Two identical gears in line carry the drive upward in a curtain opener, without changing its ratio. The lower meshes with a shifted (+0.3) 12-tooth PA6 pinion at 12.81 mm and with its twin at 16.8 mm; the upper also meshes with a 23-tooth steel gear at 16.45 mm. All are module 0.7, 20 degrees. Each turns at 90 r/min on a fixed 2 mm steel pin between thrust faces 4.4 mm apart, and the upper one dips between two rubber treads with 5 mm between them. A sudden pull on the curtain puts up to 42 N on a tooth, on opposite flanks at the two meshes. Production is 100,000 a year.

The centre distances call for 24 unshifted teeth, the same for both positions, so one mould serves. I use acetal, which runs well on a steel pin and against both PA6 and steel. Where the twins meet, acetal runs on acetal; this is the mesh to watch in a life test.

A width of 4.1 mm leaves 0.3 mm of end play and 0.45 mm to each tread. At 42 N the tooth stress is about 42 / (4.1 × 0.7 × 0.34) = 43 MPa, for a moment. Both meshes push the gear the same way, so its 2.15 mm bore carries 84 / (4.1 × 2) = 10 MPa.

Both faces are recessed by 1 mm, which leaves a 2.1 mm web and keeps the section even. The gate sits in one recess, and its stub stays below the thrust face.

CAD program (CadQuery, mm):

```python
"""Idler."""

import math
import cadquery as cq

BACKLASH = 0.12
IDLER_TEETH = 24
COARSE = 0.7
IDLER_Y = (-0.95, -5.05)
GEAR_BORE = 2.15
GEAR_HUB = 2.6
IDLER_RECESS = 1


def turn(points):
    """A profile of (radius, z) revolved about z."""
    return cq.Workplane("XZ").polyline(points).close().revolve(360, (0, 0), (0, 1))


def spur(module, teeth, phase=0.0):
    """An involute gear's outline, 20 degrees, with a tooth at the angle phase."""
    pitch = module * teeth / 2
    base, tip, root = pitch * math.cos(math.radians(20)), pitch + module, pitch - module * 1.25

    def involute(r):
        return math.sqrt(max((r / base) ** 2 - 1, 0)) - math.acos(min(base / r, 1))

    def half(r):
        return (math.pi / 2 - BACKLASH) / teeth + involute(pitch) - involute(r)

    def at(r, side, k):
        angle = math.radians(phase + 360 * k / teeth) + side * half(r)
        return r * math.cos(angle), r * math.sin(angle)

    middle = (base + tip) / 2
    profile = cq.Workplane("XY").moveTo(*at(root, -1, 0))
    for k in range(teeth):
        if k:
            profile = profile.lineTo(*at(root, -1, k))
        profile = (
            profile.lineTo(*at(base, -1, k))
            .threePointArc(at(middle, -1, k), at(tip, -1, k))
            .lineTo(*at(tip, 1, k))
            .threePointArc(at(middle, 1, k), at(base, 1, k))
            .lineTo(*at(root, 1, k))
        )
    return profile.close()


def gap_down(teeth):
    return -90 + 180 / teeth


def gear_bore(length):
    return turn([(0, 0), (GEAR_BORE / 2 + 0.3, 0), (GEAR_BORE / 2, 0.3), (GEAR_BORE / 2, length), (0, length)])


def web_recess(inner, outer, start, end):
    """A ring-shaped pocket that narrows by 2 degrees a side towards its floor."""
    inset = abs(end - start) * math.tan(math.radians(2))
    return turn([(inner, start), (outer, start), (outer - inset, end), (inner + inset, end)])


width = IDLER_Y[0] - IDLER_Y[1]
result = (
    spur(COARSE, IDLER_TEETH, gap_down(IDLER_TEETH))
    .extrude(width)
    .cut(web_recess(GEAR_HUB, 5.7, 0, IDLER_RECESS))
    .cut(web_recess(GEAR_HUB, 5.7, width, width - IDLER_RECESS))
    .cut(gear_bore(width))
)
```
